A live copper stem passes through the earthed aluminium floor of a vacuum chamber. This bush keeps the two apart and centres the stem. Rings inside the chamber do the sealing.

- Floor: 35 mm thick, with a plain 23 mm hole.
- Stem: 20 mm in diameter, 42 V AC against the floor, water-cooled and always below 80 °C.
- A nut on the stem, 30 mm across flats, draws the stem down and pulls against the floor's underside with up to 2 kN. It is live too.
- On the floor's inner face, over the same hole, lies a sealing washer. Nothing may lift it.
- The bush goes in from below by hand.
- Water may drip on the outside during service.
- Build rate: 30 machines a year with two bushes each.

Stem and nut are both live, so both need insulation from the floor. One flanged bush does it: a sleeve in the hole, and a flange under the nut.

The hole leaves 1.5 mm round the stem. The sleeve measures 22.9 mm outside and 20.1 mm inside, a 1.4 mm wall, which is ample for 42 V. It is 34 mm long, 1 mm less than the floor, so it can't push the sealing washer up. A 0.8 mm chamfer leads it into the hole.

The flange is 40 mm across and 5 mm thick. It reaches 2.7 mm past the nut's corners, so a wet surface path from nut to floor is still 7.7 mm long. The nut presses it on the ring between 23 and 30 mm: 2000 N / 291 mm² = 7 MPa.

PEEK bears that at 80 °C with little creep and takes up hardly any water. For 60 a year I turn it from bar, with sleeve and bore in one chucking, so that the thin wall comes out even.

The model, in FreeCAD:

```python
"""Electrode bush. From the chamber's underside; its flange lies under the stem's nut."""

import FreeCAD as App
import Part
from FreeCAD import Vector

LEAD_IN = 0.8
CHAMBER_H = 150
ROOM_H = 115
FLOOR_T = CHAMBER_H - ROOM_H
PORT_PLAY = 0.1
ELECTRODE_D = 20
BUSH_D = 23
BUSH_FLANGE = 5
INSULATOR_D = 40
BUSH_L = FLOOR_T - 1


def disc(d, z0, z1):
    return Part.makeCylinder(d / 2, z1 - z0, Vector(0, 0, z0))


bush = disc(INSULATOR_D, -BUSH_FLANGE, 0)
bush = bush.fuse(disc(BUSH_D - PORT_PLAY, 0, BUSH_L)).removeSplitter()
top_edges = [e for e in bush.Edges if e.CenterOfMass.z > BUSH_L - 0.01]
bush = bush.makeChamfer(LEAD_IN, top_edges)
bush = bush.cut(disc(ELECTRODE_D + PORT_PLAY, -BUSH_FLANGE, BUSH_L))

result = bush
Part.show(result)
```
